Wanted: the work table of a benchtop drill press. Its datum is the middle of its top, which lies under the spindle; the column's face is 126 mm behind.

It hangs on a bracket by one M12 bolt. The bracket offers a vertical disc, 58 mm across, 101 mm behind the datum, with its tapped centre 33 mm below the table's top. The table tilts 45° each way about that bolt and is held by friction. A degree scale curves over the disc, its crest 3.4 mm below the table's top, and needs a pointer.

A vise stands on top, held by two M10 x 35 bolts, normally 45 mm behind the datum and 45 mm to each side, with 24 mm washers below. Other work is clamped at other spacings. Drills up to 16 mm must pass through the middle.

Design for 1,000 N of thrust plus 15 kg of work at the datum. Chips and oil fall on it all day. Annual quantity 10,000.

The load is 1,000 + 150 = 1,150 N, and it hangs 101 mm from its support: 116 N m at the tilt face. That asks for a stiff ribbed plate, which sand-cast grey iron gives cheaply. The top is cast face down, then faced on the lathe.

The table measures 195 x 200 mm. Its plate is 7 mm thick, inside a rim 22 mm deep. Along both diagonals it thickens to 11 mm in bands 28 mm wide, which carry the slots and seat the 24 mm washers. I estimate 47 to 54 MPa in the plate, still to be tested.

Two cheeks, 6 mm thick at the plate, lead the load into the tilt lug. They begin 38 mm behind the datum, level with the bands to 0.1 mm, which is within the roughness of a sand casting. From 51 mm they deepen, from 11 mm to 40 mm at the lug, as the moment grows. The lug is 11 mm thick under the bolt, with a milled seat.

Four diagonal slots, 12 mm wide, let M10 bolts slide to suit the work, from 30 to 65 mm behind or before the datum and as far to the side. The rear two are why the cheeks deepen so late: if they did so from 38 mm, the 24 mm washer of a bolt nearer than 45 mm would run into a cheek and could not lie flat, which would lose 15 of the 35 mm. From 51 mm they clear the washer even with its bolt 1 mm off the slot's middle. The price is stress in the plate, which rises by 51/38, from an estimated 35 to 40 MPa to 47 to 54 MPa, which grey iron still bears. The 23 mm centre hole clears a 16 mm drill. A fine notch runs 4 mm down the rear edge and points at the scale.

The part in CadQuery (millimetres):

```python
"""Table."""

from math import cos, radians, sin, sqrt, tan
import cadquery as cq

EDGE_BREAK = 0.5
WALL = 5
RIB = 4
DRAFT = 2
CAST_R = 2.5
BLEND = 2
LEAST_DRAFT = 1  # of deep walls that show
SCRIBE = 0.3
CLEAR = {3: 3.4, 4: 4.5, 5: 5.5, 6: 6.6, 8: 9, 10: 11, 12: 12.5}
COLUMN_D = 60
BRACKET_Z = 235
TILT_H = 42
TILT_FACE = 55
TILT_BOSS_D = 58
THROAT = 126
SPINDLE_X = -THROAT - COLUMN_D / 2
TABLE_Z, TABLE_L, TABLE_W, TABLE_H, TABLE_R, TABLE_T, TABLE_RIB_H = 310, 195, 200, 22, 10, 7, 11
TABLE_HOLE, TABLE_CHAMFER, TABLE_SLOT_W, TABLE_SLOT, TABLE_BACK_W = 23, 1, 12, (30, 65), 86
TABLE_RIM, TABLE_RIM_R, TABLE_BAND, TABLE_RIB_FLARE, TABLE_POCKET, TABLE_POCKET_R, TABLE_POCKET_SLOPE = 5.5, 6, 28, 1.5, 12, 23, 10
TABLE_BOSS_T, TABLE_BOSS_FLARE, CHEEK_Y, CHEEK_T, CHEEK_FROM, CHEEK_DOWN = 11, 25, 28, 6, 38, 40
CHEEK_RISE = 51  # up to here the cheeks lie level with the bands, clear of the washers under the rear slots
TABLE_BOSS_R, TABLE_BOSS_STOCK, TABLE_INDEX = 3, 1.5, 4
TABLE_SEAT = (48, 8, 19)  # width, corner, height over the bolt
TABLE_BACK, TABLE_AXIS = -TILT_FACE - SPINDLE_X, BRACKET_Z + TILT_H - TABLE_Z


def polar(r, angle):
    return r * cos(radians(angle)), r * sin(radians(angle))


def rounded(length, width, r, x=0):
    """The corner arcs of a rounded rectangle."""
    a, b = length / 2 - r, width / 2 - r
    return [(x + a, b, r, 0, 90), (x - a, b, r, 90, 180), (x - a, -b, r, 180, 270), (x + a, -b, r, 270, 360)]


def sunk(arcs, top, depth, slope, level=None):
    """An outline of arcs (x, y, radius, from, to) joined by lines, extruded down so that it widens by the slope.

    The outline has its given size at the level, or else at the top.
    """
    level = top if level is None else level
    wires = []
    for z in (top, top - depth):
        grow = (level - z) * tan(radians(slope))
        path = cq.Workplane("XY", origin=(0, 0, z))
        for i, (x, y, r, start, end) in enumerate(arcs):
            r += grow if end > start else -grow  # clockwise arcs are hollow
            first, middle, last = [
                (x + dx, y + dy) for dx, dy in (polar(r, angle) for angle in (start, (start + end) / 2, end))
            ]
            path = path.lineTo(*first) if i else path.moveTo(*first)
            path = path.threePointArc(middle, last)
        wires.append(path.close().val())
    return cq.Workplane(obj=cq.Solid.makeLoft(wires, True))


def table_room():
    """The hollow underside: it leaves the tilt lug with its two cheeks, a band along each diagonal and two cross ribs."""
    depth = TILT_BOSS_D / 2 - TABLE_AXIS + 1
    front = TABLE_BACK - TABLE_BOSS_T - TABLE_BOSS_STOCK - depth * tan(radians(DRAFT))
    side = TABLE_BACK_W / 2 - WALL
    rim_x, rim_y = TABLE_L / 2 - TABLE_RIM, TABLE_W / 2 - TABLE_RIM
    half_floor = [
        (front - CAST_R, CHEEK_Y - CHEEK_T / 2 - CAST_R, CAST_R, 0, 90),
        (CHEEK_FROM + CHEEK_T / 2, CHEEK_Y, CHEEK_T / 2, 270, 90),
        (front - CAST_R, CHEEK_Y + CHEEK_T / 2 + CAST_R, CAST_R, 270, 360),
        (front + TABLE_BOSS_R, side - TABLE_BOSS_R, TABLE_BOSS_R, 180, 90),
        (rim_x - CAST_R, side + CAST_R, CAST_R, 270, 360),
        (rim_x - TABLE_RIM_R, rim_y - TABLE_RIM_R, TABLE_RIM_R, 0, 90),
        (TABLE_RIM_R - rim_x, rim_y - TABLE_RIM_R, TABLE_RIM_R, 90, 180),
    ]
    floor = half_floor + [(x, -y, r, -end, -start) for x, y, r, start, end in reversed(half_floor)]
    room = sunk(floor, -TABLE_T, depth, DRAFT, level=0)

    ribs = [(angle, (TABLE_BAND if angle % 90 else RIB) / 2) for angle in range(0, 180, 45)]
    for angle, half in ribs:
        section = [(0, -half - TABLE_RIB_FLARE), (0, half + TABLE_RIB_FLARE), (-TABLE_RIB_H, half), (-TABLE_RIB_H, -half)]
        plane = cq.Plane((0, 0, 0), (0, 0, 1), (*polar(1, angle), 0))
        room = room.cut(cq.Workplane(plane).polyline(section).close().extrude(TABLE_L, both=True))

    def along_rib(edge):
        """Whether an edge is the lower edge of a rib, an inside corner of the room."""
        c = edge.Center()
        return abs(c.z + TABLE_RIB_H) < 0.01 and any(
            abs(abs(c.y * cos(radians(angle)) - c.x * sin(radians(angle))) - half) < 0.001 for angle, half in ribs
        )

    room = room.edges().filter(lambda e: e.Center().z > -TABLE_H and not along_rib(e)).fillet(BLEND)

    pocket = sunk(rounded(TABLE_POCKET, TABLE_POCKET, CAST_R, TABLE_POCKET_R), -TABLE_T, TABLE_RIB_H, TABLE_POCKET_SLOPE)
    pocket = pocket.faces(">Z").edges().fillet(BLEND)
    for angle in range(45, 360, 90):
        room = room.union(pocket.rotate((0, 0, 0), (0, 0, 1), angle))
    return room


def table_casting():
    """Origin: the middle of its top. The edges of the top are broken."""
    front, foot, half = TABLE_BACK - TABLE_BOSS_T, TABLE_AXIS - TILT_BOSS_D / 2, TABLE_BACK_W / 2

    near_y, near_z = polar(TILT_BOSS_D / 2, -TABLE_BOSS_FLARE)
    near_z += TABLE_AXIS
    knee = near_z + (half - WALL - near_y) / tan(radians(TABLE_BOSS_FLARE))
    lug = (
        cq.Workplane("YZ", origin=(CHEEK_FROM, 0, 0))
        .moveTo(near_y, near_z)
        .threePointArc((0, foot), (-near_y, near_z))
        .lineTo(WALL - half, knee)
        .lineTo(half - WALL, knee)
        .close()
        .extrude(TABLE_BACK - CHEEK_FROM)
    )
    outlines = []
    for z in (0, 1 - TABLE_H):
        y = half + z * tan(radians(DRAFT)) * sqrt(2)  # the sides run at 45 degrees
        points = [(TABLE_BACK - WALL, -y - WALL, z), (TABLE_BACK, -y, z), (TABLE_BACK, y, z), (TABLE_BACK - WALL, y + WALL, z)]
        outlines.append(cq.Wire.makePolygon(points, close=True))
    back_pad = cq.Workplane(obj=cq.Solid.makeLoft(outlines, True)).faces(">Z").edges().chamfer(EDGE_BREAK)

    table = sunk(rounded(TABLE_L, TABLE_W, TABLE_R), 0, TABLE_H, -LEAST_DRAFT)
    table = table.faces("<Z").edges().fillet(BLEND)
    table = table.faces(">Z").edges().chamfer(EDGE_BREAK)
    table = table.union(lug.union(back_pad)).cut(table_room())

    level = -TABLE_RIB_H - 0.1
    slope = [(CHEEK_FROM - CHEEK_T / 2, level), (CHEEK_RISE, level), (front - WALL, -CHEEK_DOWN), (front - WALL, foot), (CHEEK_FROM - CHEEK_T / 2, foot)]
    table = table.cut(cq.Workplane("XZ").polyline(slope).close().extrude(TABLE_BACK_W / 2, both=True))

    hole_r = TABLE_HOLE / 2
    hole = cq.Solid.makeCone(hole_r, hole_r + TABLE_H * tan(radians(DRAFT)), TABLE_H, cq.Vector(0, 0, 0), cq.Vector(0, 0, -1))
    table = table.cut(cq.Workplane(obj=hole))
    near, far = (way * sqrt(2) for way in TABLE_SLOT)
    slot = sunk([(far, 0, TABLE_SLOT_W / 2, -90, 90), (near, 0, TABLE_SLOT_W / 2, 90, 270)], 0, TABLE_H, DRAFT)
    for angle in range(45, 360, 90):
        table = table.cut(slot.rotate((0, 0, 0), (0, 0, 1), angle))

    # The slots lie between the hole and the rim
    return (
        table.faces(">Z")
        .edges()
        .filter(lambda e: TABLE_HOLE < max(abs(e.Center().x), abs(e.Center().y)) < TABLE_L / 2 - WALL)
        .chamfer(EDGE_BREAK)
    )


seat_w, seat_r, seat_h = TABLE_SEAT
front = TABLE_BACK - TABLE_BOSS_T
table = table_casting()

# A flat seat for the bolt in the drafted lug
seat = (
    cq.Workplane("XY", origin=(front - seat_r - 1, 0, TABLE_AXIS - TILT_BOSS_D))
    .rect(2 * seat_r + 2, seat_w)
    .extrude(TILT_BOSS_D + seat_h)
    .edges("|Z")
    .fillet(seat_r)
)
table = table.cut(seat)
table = table.cut(cq.Workplane("YZ", origin=(front, 0, TABLE_AXIS)).circle(CLEAR[12] / 2).extrude(TABLE_BOSS_T))

countersink_r = TABLE_HOLE / 2 + TABLE_CHAMFER
countersink = cq.Solid.makeCone(countersink_r, 0, countersink_r, cq.Vector(0, 0, 0), cq.Vector(0, 0, -1))
table = table.cut(cq.Workplane(obj=countersink))

# index of the tilt scale
index = (
    cq.Workplane("XY", origin=(0, 0, -TABLE_INDEX))
    .polyline([(TABLE_BACK - 2 * SCRIBE, 0), (TABLE_BACK, -2 * SCRIBE), (TABLE_BACK, 2 * SCRIBE)])
    .close()
    .extrude(TABLE_INDEX)
)
result = table.cut(index)
```
